We want to smooth the air over a drone's rotor head. This is the top cover; it turns with the hub at up to 600 rpm and flies at 50 m/s in sun and rain.

Heights are from the blades' axis, positions from the shaft. Four M5 posts on the hub end 66 mm up, at 41 mm along the blades and 22 mm across. The lower cover, 560 mm in diameter, meets yours at height zero. It comes in two halves of about 0.34 kg, which hang on your cover alone. It brings four small cleats, two on each half, for screws of 3.5 mm, at a radius of 215 mm and 55° from the blades' line.

Two blades leave on opposite sides. Their grips are up to 92 mm thick as far as 182 mm out. The blade roots beyond are 70 mm wide and 48 mm high out to 257 mm, and slimmer after that. They rise up to 7° about pins 218 mm out and turn up to 14° about their own length. The cover has to drop on from above with the blades fitted. 24 a year.

The cover is wide and shallow, 560 mm across and 68.2 mm high, which suits vacuum forming over one raised tool. That is cheap at 24 a year. ASA stands sun and rain. The rim moves at 62.8 x 0.28 = 17.6 m/s, so its own mass stresses it by only about 0.3 MPa, and the 2.2 mm wall is there for stiffness in the wind.

The flat top rests on the four posts, with 5.5 mm holes for their screws. Four 4 mm holes at the 215 mm radius take the screws that carry the lower cover. Each half has its centre of mass about 0.14 m out and pulls outward with 0.34 x 62.8² x 0.14 = 188 N, or 94 N a screw. On 3.5 x 2.2 mm of wall that is about 12 MPa, and ASA stands about 40. The lower cover has no hold on the hub, so it stiffens the rim only by closing the shell. That the rim does not flutter at 50 m/s is still to be shown before flight.

Toward the rim the dome drops below the height of the rising blades. Two openings, 88 mm wide, are therefore routed from 222 mm out to the rim. They leave at least 3 mm on each side of a root that is fully raised and turned, and let the cover drop straight on. Their inner corners are rounded to 12 mm against cracking.

The part in CadQuery (millimetres):

```python
"""Upper hub fairing."""

import math
import cadquery as cq

SEAM = 0.08  # a formed skin ends so far short of a butt seam
POST_HOLE = 5.5
CLEAT_HOLE = 4
HUB_POSTS = (82, 44)
LENS_ROWS = [(55, 68.2), (110, 66), (190, 53), (250, 29), (280, 12), (280, 0)]  # radius, height
LENS_WALL = 2.2
LENS_NOTCH = (88, 222)
LENS_CLEATS = (215, 20)


def steps(a, b, count):
    return [a + (b - a) * k / count for k in range(count + 1)]


def solve(function, low, high):
    """Where the function changes its sign between low and high."""
    rising = function(high) > 0
    for _ in range(32):
        middle = (low + high) / 2
        low, high = (low, middle) if (function(middle) > 0) == rising else (middle, high)
    return low


def blend(rows, u):
    """The row at u, from 0 to 1, of the fair curve that starts and ends on the outer rows and is led by the others."""
    rows = [[2 * a - b for a, b in zip(rows[0], rows[1])], *rows, [2 * a - b for a, b in zip(rows[-1], rows[-2])]]
    k = min(max(int(u * (len(rows) - 3)), 0), len(rows) - 4)
    t = u * (len(rows) - 3) - k
    shares = ((1 - t) ** 3, 3 * t ** 3 - 6 * t * t + 4, -3 * t ** 3 + 3 * t * t + 3 * t + 1, t ** 3)
    return [sum(s * v for s, v in zip(shares, column)) / 6 for column in zip(*rows[k:k + 4])]


def meridian(rows, u, wall=0.0, e=1e-4):
    """Radius and height of a round body at u, or of the room inside its wall."""
    (r, z), (r0, z0), (r1, z1) = blend(rows, u), blend(rows, u - e), blend(rows, u + e)
    inside = math.copysign(wall, rows[-1][1] - rows[0][1]) / math.hypot(r1 - r0, z1 - z0)
    return r - (z1 - z0) * inside, z + (r1 - r0) * inside


def lofted(rows, wall=0.0, first=0.0, last=1.0):
    """A round body about z through rows (radius, height), or the room inside its wall, lofted through rings."""
    marks = steps(0, 1, 24)
    turns = [2 * math.pi * v for v in steps(0.25, 1.25, 24)[:-1]]
    rings = []
    for u in steps(first, last, 4 * len(rows)):
        r, z = meridian(rows, u, wall)
        points = [cq.Vector(r * math.sin(a), r * math.cos(a), z) for a in turns]
        rings.append(cq.Wire.assembleEdges([cq.Edge.makeSpline(points, periodic=True, parameters=marks)]))
    return cq.Workplane(obj=cq.Solid.makeLoft(rings))


def on_lens(r):
    """A plane on the hub fairing's upper face, its normal pointing outward."""
    u = solve(lambda u: meridian(LENS_ROWS, u)[0] - r, 0, 0.8)
    (r, z), (r1, z1) = meridian(LENS_ROWS, u), meridian(LENS_ROWS, u, 1)
    return cq.Plane(origin=(r, 0, z), xDir=(0, 1, 0), normal=(r - r1, 0, z - z1))


CLEAT_TURNS = (55, 125, 235, 305)

limits = cq.Workplane("XY", origin=(0, 0, SEAM)).box(600, 600, 100, centered=(True, True, False))

notch_end = LENS_ROWS[-1][0] + 30
notch_middle = (LENS_NOTCH[1] + notch_end) / 2
notches = (
    cq.Workplane("XY", origin=(0, 0, -100))
    .pushPoints([(notch_middle, 0), (-notch_middle, 0)])
    .rect(notch_end - LENS_NOTCH[1], LENS_NOTCH[0])
    .extrude(200)
    .edges("|Z")
    .fillet(12)
)

post_holes = (
    cq.Workplane("XY", origin=(0, 0, 60))
    .rect(*HUB_POSTS, forConstruction=True)
    .vertices()
    .circle(POST_HOLE / 2)
    .extrude(10)
)

cleat_hole = cq.Workplane(on_lens(LENS_CLEATS[0])).circle(CLEAT_HOLE / 2).extrude(5, both=True)

shell = (
    lofted(LENS_ROWS)
    .intersect(limits)
    .cut(lofted(LENS_ROWS, LENS_WALL, 0, 1.03))
    .cut(notches)
    .cut(post_holes)
)
for turn in CLEAT_TURNS:
    shell = shell.cut(cleat_hole.rotate((0, 0, 0), (0, 0, 1), turn))

result = shell
```
